A 28 mm toy wheel of 2.5 mm plywood on a 2 mm axle may roll forward only. This toothed disc is fixed to its face by two 2.3 x 4.5 mm self-tapping screws with 4.4 mm heads, and a pawl, hung on a shaft 21 mm from the axle, drops into it by its own weight. The wheel may roll back no more than 6 mm at the rim before it locks. If a child holds the toy against full pressure, one tooth takes about 10 N. The disc must stay inside the wheel's rim, and the same piece should serve left and right wheels, 200,000 a year in all.

Sixteen teeth are 22.5 degrees apart, which is 5.5 mm at the wheel's rim and inside the 6 allowed. Fourteen would give 6.3.

The disc is 23 mm over the teeth, so it stays 2.5 mm inside the rim. It is laser-cut from 2.5 mm plywood. Being flat, it can go on the wheel with either face, which makes the left and right sets.

The teeth are saw-shaped and 1.5 mm deep, with one radial face to lock on and a long slope that lifts the pawl. At 10 N the face sees 10 / (1.5 x 2.5) = 2.7 MPa. The root of a tooth is 3.9 mm long, so shear there is only about 1 MPa.

Two 1.8 mm screw holes, 16 mm apart, fix it to the wheel. Each lies under the middle of a tooth, which keeps the screw's head clear of the pawl.

CAD program (CadQuery, mm):

```python
"""Ratchet, seen from the toy's left. Radial faces look clockwise: the wheel can only turn anticlockwise, which is forward."""

import math
import cadquery as cq


def polar(length, angle, start=(0, 0)):
    return start[0] + length * math.cos(math.radians(angle)), start[1] + length * math.sin(math.radians(angle))


SHEET = 2.5  # bought as 2.4 to 2.6, and set to each batch as measured
RUNNING_HOLE = 2.2
RATCHET_D, TEETH, TOOTH_DEPTH = 23, 16, 1.5
TOOTH_ANGLE = 360 / TEETH
ROOT_R = RATCHET_D / 2 - TOOTH_DEPTH
SCREW_CIRCLE, SCREW_ANGLE = 16, TOOTH_ANGLE / 2  # each screw stands under the middle of a tooth, clear of the pawl
SCREW_PILOT = 1.8  # in both plies, which are pinched together while the screw goes in: the wheel alone would give it only two turns

ratchet = (
    cq.Workplane("XY")
    .polyline([polar(r, k * TOOTH_ANGLE) for k in range(TEETH) for r in (ROOT_R, RATCHET_D / 2)])
    .close()
    .pushPoints([(0, 0)])
    .circle(RUNNING_HOLE / 2)
    .pushPoints([polar(SCREW_CIRCLE / 2, SCREW_ANGLE + turn) for turn in (0, 180)])
    .circle(SCREW_PILOT / 2)
    .extrude(SHEET)
)

result = ratchet
```
